Under a spraying drone's frame hangs a plate with the pump, about 0.8 kg in all, and this bracket carries its right side, as seen from the front. Heights count from the plate's top, distances forward from the rear hanging point. That point is an M4 nut 67.5 mm from the centre line, facing down at 206 mm; the front one is a landing-gear bolt, M4, 69 mm out, 101 mm forward and 203 mm high. A V-shaped brace of 2 mm sheet, across the drone, holds the plate sideways; its tab is clamped under this bracket's by the screw in the rear nut. From below come M4 screws 70 mm out: for the plate at 30 and -10 mm, for a tray at 42 and -22 mm. A radar housing fills the space within 66 mm of the centre line from 40 to 130 mm up, and the tank begins 20 mm behind the rear point from 28 mm up. Rotors shake the frame at up to 61 Hz and the pump at 50 Hz, so the hanging unit's first mode should lie above both; 300 a year.

Stiffness matters here, not strength: 0.8 kg weighs only 8 N. A triangulated web is the lightest way to hold it fore and aft. I cut it from 2 mm 5052 sheet, which bends without cracking, and leave three struts 9 to 10 mm wide: one leaning forward to the landing-gear bolt, one diagonal, and one upright under the rear nut.

The web stands 78 mm from the centre line, which leaves 10 mm to the radar housing. Its upright ends 10 mm ahead of the tank. Flanges 16 mm wide turn inward at the foot and at both tops, and they bring the holes under their bolts.

The foot holds four clinch nuts, so plate and tray are screwed on from below with one tool. The flange holes are drilled in a jig after bending, since they must line up with other parts. I estimate the first mode of the hanging unit at 79 Hz, still to be tested. That counts on the V-shaped brace, for sideways these struts are limp.

The model, in CadQuery:

```python
"""Pump truss A. In the finished part x points forward, y up and z inward; the rear hanging point lies at x = 261 and the plate's top at y = 202.
The constants are places on the drone, where x runs out from the centre line, y to the tail and z up."""

import math
import cadquery as cq

PLATE_T = 1.5
LOWER_Z = 409
CLINCH_HOLE = 5.4
NUT_HEAD = 1
SKID_X = 250
LEG_TOP_X = 94
LEG_TOP_Y = -352
LEG_SPLAY = 70
LEG_BOLTS = [(x, y) for x in (-19, 19) for y in (-19, 19)]
SOCKET_FLANGE = (52, 4)
PUMP_PLATE_Z = 200.5
TRUSS_T, TRUSS_R, TRUSS_X, TRUSS_FLANGE = 2, 2, 78, 16
TRUSS_NUT, TRUSS_SCREW_X, TRUSS_SCREWS_Y = (67.5, -261), 70, (-291, -251)
TRUSS_FOOT, TRUSS_TABS = (-314, -232), [(-368.5, -354.5), (-267, -251)]  # from and to along y
TRUSS_WEB = [(-314, 214), (-364, 394), (-368.5, 399), (-368.5, 401), (-354.5, 401), (-354.5, 394), (-304.5, 218, 1.5), (-263, 396), (-267, 403), (-267, 404), (-251, 404), (-251, 214, 4), (-232, 214, 3)]  # y, z
TRUSS_WINDOW = [(-296, 214, 3), (-260, 214, 3), (-260, 368, 1.5)]
TRAY_Y = -235
TRAY_SCREWS_Y = [TRAY_Y + y for y in (-68, -4)]
TRUSS_LOW, TRUSS_TOPS = PUMP_PLATE_Z + PLATE_T, (LOWER_Z - SOCKET_FLANGE[1], LOWER_Z - NUT_HEAD)  # the front tab lies under a leg socket, the rear one under a rivet nut


def prism(plane, corners, length):
    """A prism through corners (x, y) or (x, y, radius)."""
    body = cq.Workplane(plane).polyline([c[:2] for c in corners]).close().extrude(length)
    for x, y, *radius in corners:
        if radius:
            middle = plane.toWorldCoords((x, y, length / 2)).toTuple()
            body = body.edges(cq.selectors.NearestToPointSelector(middle)).fillet(radius[0])
    return body


def web(corners):
    return prism(cq.Plane.XY(), [(-y, *rest) for y, *rest in corners], TRUSS_T)


def flange(span, y, way, height, thickness, radius):
    """A flange between limits of x, bent up from a sheet that lies on z = 0; its outside stands at y, and looks along y times way."""
    x = [-v for v in span]
    root, inside = y - way * (radius + thickness + 1), y - way * thickness
    section = [(root, 0), (y, 0, radius + thickness), (y, height), (inside, height), (inside, thickness, radius), (root, thickness)]
    return prism(cq.Plane.YZ(origin=(min(x), 0, 0)), section, abs(x[1] - x[0]))


def truss_bolt():
    """The bolt of the front leg that a truss shares."""
    lean = math.atan2(-LEG_SPLAY, SKID_X - LEG_TOP_X)
    c, s = math.cos(lean), math.sin(lean)
    bolts = [(LEG_TOP_X + x * c - y * s, LEG_TOP_Y + x * s + y * c) for x, y in LEG_BOLTS]
    return min(bolts, key=lambda at: abs(at[0]))


def flange_holes(spots, top, d):
    """Cutters for upright holes through a flange whose upper face lies at top."""
    return (
        cq.Workplane("XZ", origin=(0, top + 1, 0))
        .pushPoints([(-y, TRUSS_X - x) for x, y in spots])
        .circle(d / 2)
        .extrude(TRUSS_T + 2)
    )


def make_pump_truss():
    root = TRUSS_LOW + TRUSS_R + TRUSS_T
    truss = web([(TRUSS_FOOT[0], root), *TRUSS_WEB, (TRUSS_FOOT[1], root)]).cut(web(TRUSS_WINDOW))

    truss = truss.union(flange(TRUSS_FOOT, TRUSS_LOW, -1, TRUSS_FLANGE, TRUSS_T, TRUSS_R))
    for span, top in zip(TRUSS_TABS, TRUSS_TOPS):
        truss = truss.union(flange(span, top, 1, TRUSS_FLANGE, TRUSS_T, TRUSS_R))

    nuts = [(TRUSS_SCREW_X, y) for y in (*TRUSS_SCREWS_Y, *TRAY_SCREWS_Y)]
    truss = truss.cut(flange_holes(nuts, TRUSS_LOW + TRUSS_T, CLINCH_HOLE))
    for at, top in zip((truss_bolt(), TRUSS_NUT), TRUSS_TOPS):
        truss = truss.cut(flange_holes([at], top, 4.5))
    return truss


result = make_pump_truss()
```
